Fluff clogs the pleated filter of our robot vacuum long before fine dust does. Please add a layer ahead of it that stops fluff and can be taken out and shaken clean.

It lies in the filter's own recess, below the filter. The recess's floor measures 148 × 34 mm, with 2 mm corners and a 0.4 mm fillet along the foot of its walls. Four windows of 34 × 30 mm let the air up through the floor, with 2 mm bars between them and a ledge round them, 2 mm wide along the sides and 2.5 mm at the ends. The filter is 10 mm thick and presses on your part lightly. Keep it under 1 mm thick. A small fan gives about 1 kPa at most. We'll need 50,000 a year, plus spares.

The layer must pass air easily and hold back fluff, so I use an open fabric, 0.5 mm thick. The air pushes it up against the filter, whose pleats back it across each window. When the fan is off, the bars carry it every 36 mm. The filter holds it down, so it needs no frame or glue and lifts out by hand.

It is a plain rectangle of 147.2 × 33.2 mm. That leaves 0.4 mm at each side, just enough for the edge to lie flat inside the recess's fillet instead of riding up on it. It still covers at least 1.6 mm of the ledge all round, so fluff can't easily pass the edge. The corners have a 2 mm radius like the recess. A steel-rule die cuts the outline in one stroke, and spares come off the same tool.

CAD program (build123d, mm):

```python
"""Mesh prefilter."""

from build123d import *

TRAY_T = 1.6
MESH_T = 0.5
FILTER = (34, 148)
ADD = Mode.ADD
MESH = [side - TRAY_T / 2 for side in FILTER]  # it lies within the fillet of its seat


def rect(x0, x1, y0, y1, r=0):
    with BuildSketch() as outline:
        with Locations(((x0 + x1) / 2, (y0 + y1) / 2)):
            Rectangle(abs(x1 - x0), abs(y1 - y0))
        if r:
            fillet(outline.vertices(), r)
    return outline.sketch


def centred(size, at=(0, 0), grow=0, r=0):
    return rect(at[0] - size[0] / 2 - grow, at[0] + size[0] / 2 + grow, at[1] - size[1] / 2 - grow, at[1] + size[1] / 2 + grow, r)


def plate(outline, z0, z1, mode=ADD):
    """A straight extrusion."""
    extrude(outline.moved(Pos(0, 0, z0)), z1 - z0, dir=(0, 0, 1), mode=mode)


with BuildPart() as mesh:
    plate(centred(MESH, r=2), 0, MESH_T)

result = mesh.part
```
